This is the front end of a conveyor drive's motor: it carries the fixed rotor bearing and joins the motor to the gear case. A fitter changes the motor by undoing four nuts. Distances run back from the gear case's face, on the motor axis.

- Gear case: 80 mm bore, 4 mm deep; 0.45 mm gasket; M6 studs on a 100 mm circle, reaching back to 16.5 mm. Nuts 6 mm high, 14.2 mm across.
- Lip seal: 30 mm outside, from 6.5 to 13.5 mm, with a 32 mm disc spinning in front.
- Ball bearing: 40 mm outside, from 20 to 32 mm.
- Motor frame at 40 mm: 96.94 mm spigot, 3 mm long; four M5 screws on a 120 mm circle, 45° from the studs.

Bearing load: 380 N across, 176 N along the axis either way. The motor's weight hangs from the case. Oil in front, dust and splashes outside. 20,000 a year.

The nuts decide the shape. They sit behind the front flange, so the casting narrows there to a neck about 80 mm square. A nut's rim comes to 42.9 mm from the axis and clears the neck by over 2 mm. The waist is about 21 mm long, leaving 12 mm behind the studs to slip a 6 mm nut off. Two slides form the waist in the die, and A380 suits pressure casting of walls about 4 mm thick.

The pinion's thrust reverses, so the bearing is held both ways: by a shoulder in front and a circlip behind. Bearing seat, seal seat and both spigot fits are turned, since they decide how the pinion meets its gear. The front spigot has 0.06 mm of play.

The seal has its own 30 mm bore in front of the bearing, with a recess about 74 mm across ahead of it for the spinning disc. The flange is about 7 mm thick at the studs and cored out between them.

The part in FreeCAD (millimetres):

```python
"""Flanged shield. z = 0 is the gear case's face and z runs forward, so distances back from that face are negative."""

import FreeCAD as App
import Part
from FreeCAD import Vector
from math import cos, radians, sin, sqrt, tan

DRAFT, STOCK = 1.5, 0.6  # on castings
SPIGOT_PLAY = 0.06
LEAD = 0.4  # 30 degree lead-in of bearing and seal bores
FLANGE_D, SPIGOT_D, STUD_R = 120, 80, 50
FLANGE_GAP = 0.45
BOX_X = -89
FRAME_FRONT = 49
FRAME_SPIGOT = 97
FRONT_SCREW_R = 60
FRONT_BEARING_X = -32
SEAL_X = -13.5


def polar(radius, angle):
    return radius * cos(radians(angle)), radius * sin(radians(angle))


def four(radius, start=45):
    return [polar(radius, start + 90 * k) for k in range(4)]


def mirrored(half):
    return [*half, *[(-u, v) for u, v in half[::-1] if u]]


def polygon(points):
    return Part.Face(Part.makePolygon([*points, points[0]]))


def turned(points, arc=360):
    """A section of (radius, z) points, revolved about z."""
    return polygon([Vector(r, 0, z) for r, z in points]).revolve(Vector(0, 0, 0), Vector(0, 0, 1), arc)


def lead_in(radius, z, way):
    """The two points of a bore's mouth at z; the bore runs up (1) or down (-1)."""
    return [(radius + LEAD, z), (radius, z + way * LEAD / tan(radians(30)))]


def rod(d, start, end, draft=0, place=(0, 0)):
    """A round along z; with draft it narrows toward its end."""
    x, y = place
    body = turned([(0, start), (d / 2, start), (d / 2 - abs(end - start) * tan(radians(draft)), end), (0, end)])
    return body.translated(Vector(x, y, 0))


def drilled(z, places, d, depth):
    """Drilled holes, from z downward."""
    r = d / 2
    hole = turned([(0, 0), (r, 0), (r, -depth), (0, -depth - 0.6 * r)])
    return [hole.translated(Vector(x, y, z)) for x, y in places]


CIRCLIP_GROOVE = {12: (11.5, 1.1), 17: (16.2, 1.1), 35: (37, 1.6), 40: (42.5, 1.85), 62: (65, 2.15)}  # DIN 471 and 472: diameter, width


def groove(d, z):
    """A circlip's groove, from z upward, on a shaft or in a bore of size d."""
    floor, width = CIRCLIP_GROOVE[d]
    mouth = d / 2 + (1 if floor < d else -1)
    return turned([(floor / 2, z), (mouth, z), (mouth, z + width), (floor / 2, z + width)])


def shaft(outline):
    return turned([(0, outline[0][1]), *outline, (0, outline[-1][1])])


def band_outline(z):
    """The cushion shape where frame and flanged shield are screwed together."""
    edges = []
    for a in range(0, 360, 90):
        for arc in ([(65.5, a - 40), (57, a), (65.5, a + 40)],
                    [(65.5, a + 40), (66.5, a + 45), (65.5, a + 50)]):
            edges.append(Part.Arc(*[Vector(*polar(radius, angle), z) for radius, angle in arc]).toShape())
    return Part.Face(Part.Wire(edges))


def rounded_square(side, radius, z):
    corners = four((side / 2 - radius) * sqrt(2))
    arcs = [Part.makeCircle(radius, Vector(x, y, z), Vector(0, 0, 1), 90 * k, 90 * k + 90)
            for k, (x, y) in enumerate(corners)]
    edges = []
    for k, arc in enumerate(arcs):
        edges += [Part.makeLine(arcs[k - 1].Vertexes[-1].Point, arc.Vertexes[0].Point), arc]
    return Part.Wire(edges)


SHIELD_BACK, NUT_SEAT, SEAT_D, SEAT_R, SEAT_WIDTH = BOX_X + FRAME_FRONT, -7.5, 63, 73.5, 3
FRONT_BORE = [(FRAME_SPIGOT / 2, SHIELD_BACK), (FRAME_SPIGOT / 2, SHIELD_BACK + 3.5), *lead_in(20, SHIELD_BACK + 3.5, 1), (20, FRONT_BEARING_X + 12),
              (13, FRONT_BEARING_X + 12)]
SEAL_BORE = [*lead_in(15, -6, -1), (15, SEAL_X), (13, SEAL_X)]


def cast_flanged_shield():
    back, front = SHIELD_BACK - STOCK, STOCK - FLANGE_GAP
    shield = band_outline(back).extrude(Vector(0, 0, 12))
    shield = shield.fuse(rod(FLANGE_D, NUT_SEAT - 1.5, front))

    # the waist, drafted for two slides
    waist = mirrored([(0, -28.7), (70, -30), (70, NUT_SEAT - 0.1), (0, NUT_SEAT - 1.4)])
    shield = shield.cut(polygon([Vector(x, -70, z) for x, z in waist]).extrude(Vector(0, 140, 0)))

    neck = mirrored([(0, -40.7), (40, -40), (40, 40), (0, 40.7)])
    neck = polygon([Vector(x, y, -31) for x, y in neck]).extrude(Vector(0, 0, 24))
    neck = neck.makeFillet(7, [e for e in neck.Edges if e.BoundBox.ZLength > 1 and abs(e.CenterOfMass.x) > 1])
    shield = shield.fuse(neck).removeSplitter()

    # the flange is cored out between the studs
    core = turned([(43.5, front), (44, front - 3), (54.5, front - 3), (55, front)], 70)
    shield = shield.cut([core.rotated(Vector(0, 0, 0), Vector(0, 0, 1), a) for a in range(10, 360, 90)])
    shield = shield.fuse(rod(SPIGOT_D + 2 * STOCK, 0, 3 + front, 3)).removeSplitter()

    # the neck is hollow, with walls about 4 thick
    inset = (-10 - back) * tan(radians(2))
    room = Part.makeLoft([rounded_square(73, 13, back), rounded_square(73 - 2 * inset, 13 - inset, -10)], True, True)
    shield = shield.cut(room)
    shield = shield.cut(rod(FRAME_SPIGOT - 1, back, back + 8, 3))
    for d, radius, angles in ((3.9, FRONT_SCREW_R, [45]), (7, 55, [26, 37, 53, 64]), (4.5, 53, [-16, -8, 0, 8, 16])):  # cored holes
        shield = shield.cut([rod(d, back, back + 8, 3.5, place) for start in angles for place in four(radius, start)])
    shield = shield.fuse(rod(51, -9, SHIELD_BACK + 3.6, 2)).removeSplitter()  # bearing hub
    for d, start, end, draft in [(39.4, back, FRONT_BEARING_X + 12 - STOCK, DRAFT), (27, -17, -21, -3), (27, -17, -12, -3),
                                 (28.8, SEAL_X + STOCK, -5, -3), (75, 4, -6, 5)]:
        shield = shield.cut(rod(d, start, end, draft))
    shield = shield.cut(turned([(18, -6), (18.8, -16), (21.4, -16), (22.2, -6)]))
    return shield.removeSplitter()


r, face = (SPIGOT_D - SPIGOT_PLAY) / 2, -FLANGE_GAP
shield = cast_flanged_shield()
shield = shield.cut(shaft([(70, SHIELD_BACK - 2), (70, SHIELD_BACK), *FRONT_BORE]))
shield = shield.cut(shaft(SEAL_BORE))
shield = shield.cut(turned([(30, 2.5), (r - 0.5, 2.5), (r, 2), (r, face), (62, face), (62, 5), (30, 5)]))
shield = shield.cut(groove(40, FRONT_BEARING_X - 1.85))
shield = shield.cut([rod(SEAT_D, NUT_SEAT - SEAT_WIDTH, NUT_SEAT, place=place) for place in four(SEAT_R, 0)])  # seats of the nuts
shield = shield.cut(drilled(0, four(STUD_R, 0), 6.6, 11) + drilled(-28, four(FRONT_SCREW_R), 5, 13))

result = shield.removeSplitter()
Part.show(result)
```
